This is the bottom of a fogger's turning duct, and it must catch drips ahead of the mouth. From the vertical turning axis, x running rearwards, four M6 at x ±60, y ±65 hold it to a turntable around a 35 mm collar. Side walls, inner faces 448 apart and 1 thick, run from x -495 to 170, with M4 screws 13 up at x -465, -310, -155, 0 and 155. Nozzle posts stand at x -520, y 0 and ±150, on M5 screws from below; the jets of their nozzles reach forward to x -572. M4 fixings: striker at x -423 and -383, y 18; manifold at x -343, y ±104; earth at 45, 125. Tube ties pass at x -514, y -50 and -100, with spare holes at y 50 and 100. Welded ribs carry the 27 kg head. Wet pesticide; 100 a year.

Since ribs take the bending, the sheet only has to join things and stay flat: 1.2 mm 304, laser-cut, with one fold along each side.

The folded flanges stand 25 high inside the walls, 448 over their outsides, and carry clinch nuts for the wall screws. They stop at about x -481. Ahead of that the sheet stays flat and widens to 454, running to x -530. This gives a drip lip 35 beyond the mouth, and the front 12 mm of each wall stands on it. Small slots where flange and lip part keep the fold from tearing the sheet.

The lip alone misses the drips from the jets: it ends up to 42 behind them, and having no rim it lets what it does catch run off its edge and through the tie holes. It can't simply be longer, because the air tubes rise just ahead of its edge. So the nozzle posts' designer is asked for a separate tray with edges turned up 10, hung from the post screws 70 below the sheet to pass under the tubes, and reaching from x -480 to -680 and to y ±235, past the lip's ends, where it also takes what runs off the lip. It goes that far forward because a drip from the top jet falls for 0.3 s and, in a fan wind of some 3 m/s, drifts about 80, to x -652; try it with the fan running. Without the tray this floor doesn't meet its brief.

The tray hangs on three 1.5 mm straps, clamped under the heads of the post screws and dropping behind the tubes, so the sheet needs no more holes. A 10 mm screw then still reaches 7.3 into its post. With the tray in 1 mm 304, it and its straps add about 0.9 kg to the head.

The collar hole is 35.3. The M5 and M6 screws pass through clearance holes, while the striker gets clinch nuts and the manifold and earth lead get pressed studs, because 1.2 mm is too thin to tap. The 8 mm tie holes sit near the lip's edge, where the tubes run.

The model, in OpenSCAD:

```openscad
// Floor. Drip lip in front; behind it, two flanges stand inside the walls.

$fn = 96;

EPS = 0.1;
SIDES = [-1, 1];
CLEAR_M5 = 5.5;  // ISO 273 medium
CLEAR_M6 = 6.6;
CLINCH_M4 = 5.4;  // shank
BEARING_BORE = 35;
HEAD_W = 450;
MOUTH = -495;
REAR = 170;
LIP = 35;
SKIN = 1;
FLOOR_T = 1.2;
FLOOR_FLANGE = 25;
DUCT_W = HEAD_W - 2 * SKIN;
WALL_SCREW_X = [for (k = [-3:1]) 155 * k];
WALL_SCREW_Z = 13;
EAR_L = 12;
EAR_OUT = 2;  // the lip runs on under the walls, which stand on it
TIE_HOLE_X = -514;
TIE_HOLE_Y = [-100, -50, 50, 100];
TIE_HOLE_D = 8;
STRIKER_X = -403;
STRIKER_SCREWS = [for (side = SIDES) [side * 20, 18]];
FLOOR_BOLTS = [for (a = SIDES, b = SIDES) [a * 60, b * 65]];  // M6 into the turntable gear
HEAD_EARTH = [45, 125];
NOTCH = 4;
POST_X = -520;
POST_PITCH = 150;
LIQUID_X = -350;
LIQUID_STUD_Y = 104;
LIQUID_STUD_IN = 7;

POSTS = [for (row = [-1:1]) [POST_X, row * POST_PITCH]];
LIQUID_STUDS = [for (side = SIDES) [LIQUID_X + LIQUID_STUD_IN, side * LIQUID_STUD_Y]];
WALL_SCREWS = [for (x = WALL_SCREW_X) [x, WALL_SCREW_Z]];

relief = 2 * FLOOR_T;
start = MOUTH + EAR_L;

// A rectangle on y = 0 with its two lower corners rounded.
module trough(width, height, r) {
    hull() {
        for (side = SIDES)
            translate([side * (width / 2 - r), r]) circle(r);
        translate([-width / 2, height - 1]) square([width, 1]);
    }
}

// The section of a sheet on y = 0 with a flange at each side; sizes are outside.
// Inside radii are one thickness.
module channel(t, width, flange) {
    difference() {
        trough(width, flange, 2 * t);
        translate([0, t]) trough(width - 2 * t, flange, t);
    }
}

module lip() {
    length = LIP + EAR_L;
    width = HEAD_W + 2 * EAR_OUT;
    r = 2;
    linear_extrude(FLOOR_T)
        hull() {
            for (side = SIDES)
                translate([start - length + r, side * (width / 2 - r)]) circle(r);
            translate([start - 1, -width / 2]) square([1, width]);
        }
}

// Bend reliefs, open towards the lip and the outside.
module notches() {
    translate([0, 0, -EPS])
        linear_extrude(FLOOR_FLANGE + 2 * EPS)
            for (side = SIDES)
                translate([start + relief / 2, side * DUCT_W / 2]) {
                    translate([0, -side * NOTCH]) circle(d = relief);
                    translate([-relief / 2 - 2 * EPS, -NOTCH])
                        square([relief + 2 * EPS, 2 * NOTCH]);
                }
}

module holes(points, d) {
    for (p = points)
        translate([p[0], p[1], -EPS]) cylinder(d = d, h = FLOOR_T + 2 * EPS);
}

difference() {
    union() {
        difference() {
            translate([start - EPS, 0, 0])
                rotate([90, 0, 90])
                    linear_extrude(REAR - start + EPS)
                        channel(FLOOR_T, DUCT_W, FLOOR_FLANGE);
            notches();
        }
        lip();
    }
    holes([[0, 0]], BEARING_BORE + 0.3);
    holes(FLOOR_BOLTS, CLEAR_M6);
    holes(POSTS, CLEAR_M5);  // the post screws hang the drip tray too
    holes([for (y = TIE_HOLE_Y) [TIE_HOLE_X, y]], TIE_HOLE_D);
    holes(concat(LIQUID_STUDS, [HEAD_EARTH]), 4);
    translate([STRIKER_X, 0, 0]) holes(STRIKER_SCREWS, CLINCH_M4);
    for (p = WALL_SCREWS)
        translate([p[0], 0, p[1]])
            rotate([90, 0, 0])
                cylinder(d = CLINCH_M4, h = DUCT_W + 2, center = true);
}
```
